Close the open end of a robot's wrist drum, please. The drum's face is 136 across and serves as zero; its bore is 94, with a recess 99.2 wide and 1.5 deep at the mouth for a 94 x 2 O-ring. Six M4 threads lie on a 120 circle. Inside, two gear rings and their pinions turn in semi-fluid grease, and the nearest pinion comes to 11 mm below the face. The grease is changed through this part with an ordinary M6 nipple: in on one side, out on the other, both well inside the bore. Outside, a hose loop may rub along the rim as the wrist bends, and the wrist works in tight places, so stay within 8 mm of the face and within the drum's outline. 20 a year.

A disc turned from 6061 bar does it, 136 across to match the drum and 5 thick. On its inner side a pilot of 93.8 goes 3 mm into the 94 bore. It centres the cap and keeps the O-ring in its recess, and the flat rim squeezes the ring. The nearest pinion is still 8 mm away.

The pilot also helps the grease ports. Over its area the cap is 8 mm thick, so two M6 threads on a 60 circle get 8 mm of length without bosses. They lie opposite each other, so fresh grease crosses the middle of the room before it comes out. Set screws close them between services. They go in with medium threadlocker, as a dry thread would weep this grease and nothing else keeps a loose screw from the gears.

Six 4.5 mm holes lie on the 120 circle, with their centres 8 mm from the edge. They take M4 button head screws, whose 2.2 mm heads end 7.2 mm from the drum's face; the 4 mm head of a cap screw would end at 9 mm, over the limit of 8. The outer corner has a 2 mm chamfer, so a passing hose meets no sharp edge. The holes are drilled and tapped in a jig, and the cap is left bright.

CAD program (CadQuery, mm):

```python
"""Drum cap."""

import cadquery as cq

DRUM_R = 68
DRUM_CIRCLE = 120
CAP_T = 5
RING_ROOM = 94
CLEAR = {3: 3.4, 4: 4.5, 5: 5.5, 6: 6.6, 8: 9, 10: 11, 16: 17.5}

edge = 0.5
spigot_r = RING_ROOM / 2 - 0.1

# The (radius, z) corners of a turned piece, anticlockwise, with the outside ones chamfered.
DRUM_CAP = [
    (0, -3),
    (spigot_r - edge, -3),
    (spigot_r, -3 + edge),
    (spigot_r, 0),
    (DRUM_R - edge, 0),
    (DRUM_R, edge),
    (DRUM_R, CAP_T - 2),
    (DRUM_R - 2, CAP_T),
    (0, CAP_T),
]

cap = cq.Workplane("XZ").polyline(DRUM_CAP).close().revolve(360, (0, 0, 0), (0, 1, 0))

# Clearance holes for the drum screws
cap = (
    cap.faces(">Z")
    .workplane(origin=(0, 0, CAP_T))
    .polarArray(DRUM_CIRCLE / 2, -5, 360, 6)
    .hole(CLEAR[4])
)

# grease in and out
cap = (
    cap.faces(">Z")
    .workplane(origin=(0, 0, CAP_T))
    .pushPoints([(0, 30), (0, -30)])
    .hole(6)
)

result = cap
```
